Above each mop drive in a cleaning robot, a compression spring pushes the mop toward the floor. Design the piece that holds the spring's upper end.

Use the tops of two posts as z 0, with the mop's axis midway between them. The posts stand 20.6 mm either side of the axis; each is 6 mm across and piloted for a 2.9 mm thread-forming screw. The spring is 10 mm outside. Its top belongs at z 3, and its lower end lies at z −5.7 with the mop raised, 12 mm lower with it fully down. It must stay centred throughout.

The spring pushes up with 5 N when the mop is raised, which is how the robot spends most of its life. Inside the spring, a turning 7.5 mm stem head rises to z −1.7. The robot's top cover is at z 5.5. Some damp is likely.

Make provision for 100,000 a year.

The job is a small bridge under a constant 5 N. ABS, injection moulded, is enough as long as the stress stays low, because the load hardly ever goes away.

A 2 mm thick strip, 8 mm wide, spans the two posts and widens to an 18 mm disc in the middle. Where strip meets disc, half the load acts 12.5 mm from the screw: 31 N mm over 5.3 mm³, or about 6 MPa. That leaves ample margin against creep.

The spring's seat has to lie 3 mm above the posts, higher than the strip is thick. So the middle rises into a 14 mm dome with a 10.6 mm pocket below, which also keeps the spring centred. The dome's roof is 1.8 mm thick and ends at z 4.8, clear of the cover. The pocket opens downward and no outer wall is undercut, so a simple two-part mould makes it. Two 3.2 mm holes take the screws.

The model, in build123d:

```python
"""Spring cap. Bridges the two posts, and holds the upper end of the spring that pushes the mop down. The posts' tops, z 0 in the brief, lie at z 68.5 here."""

import math
from build123d import *

def polar(r, angle, at=(0, 0)):
    return at[0] + r * math.cos(math.radians(angle)), at[1] + r * math.sin(math.radians(angle))


WALL = 2
DRAFT = 1
CLEAR = 3.2
SPRING_CAP_TOP = 73.3
COLLAR_Z = 60
LIFT_POSTS = [(0, 20.6), (0, -20.6)]
LIFT_POST_Z = 68.5
PLANES = {"x": Plane.YZ, "y": Plane.XZ, "z": Plane.XY}


def disc(d, at=(0, 0)):
    return Face(Wire.make_circle(d / 2, Plane((*at, 0))))


def discs(d, spots):
    return [disc(d, at) for at in spots]


def hull(*circles):
    """The band round circles (x, y, r), given anticlockwise."""
    pairs = list(zip(circles, circles[1:] + circles[:1]))
    normals = [math.degrees(math.atan2(b[1] - a[1], b[0] - a[0]) - math.acos((a[2] - b[2]) / math.dist(a[:2], b[:2]))) for a, b in pairs]
    edges = []
    for (a, b), now, then in zip(pairs, normals, normals[1:] + normals[:1]):
        edges.append(Edge.make_line(polar(a[2], now, a), polar(b[2], now, b)))
        if (sweep := (then - now) % 360) > 0.01:
            edges.append(Edge.make_three_point_arc(*(polar(b[2], now + sweep * k / 2, b) for k in range(3))))
    return Face(Wire(edges))


def slot(p, q, w):
    return hull((*p, w / 2), (*q, w / 2))


def prism(outlines, a, b, draft=DRAFT, along="z"):
    """Solids from a to b along an axis: each outline is true at a and narrows toward b. Outlines are in (y, z) along x, and in (x, z) along y."""
    sign = -1 if along == "y" else 1
    plane, solids = PLANES[along].offset(sign * a), []
    way = plane.z_dir * sign * (b - a)
    for outline in outlines if isinstance(outlines, list) else [outlines]:
        for face in outline.faces():
            solid = Solid.extrude(plane * face, way)
            walls = [f for f in solid.faces() if abs(f.normal_at().dot(plane.z_dir)) < 0.5]
            solids.append(solid.draft(walls, Plane(plane.origin, z_dir=way), draft) if draft else solid)
    return solids


def pad(*args, **words):
    add(prism(*args, **words))


def pocket(*args, **words):
    add(prism(*args, **words), mode=Mode.SUBTRACT)


def holes(d, spots, a, b, along="z"):
    pocket(discs(d, spots), a, b, 0, along)


MOP_SPRING_Z = (COLLAR_Z + WALL + 0.8, SPRING_CAP_TOP - 1.8)

with BuildPart() as cap:
    pad(slot(*LIFT_POSTS, 8) + disc(18), LIFT_POST_Z, LIFT_POST_Z + WALL, 0)
    pad(disc(14), LIFT_POST_Z + WALL, SPRING_CAP_TOP)
    pocket(disc(10.6), LIFT_POST_Z, MOP_SPRING_Z[1])
    holes(CLEAR, LIFT_POSTS, LIFT_POST_Z, LIFT_POST_Z + WALL)

result = cap.part
```
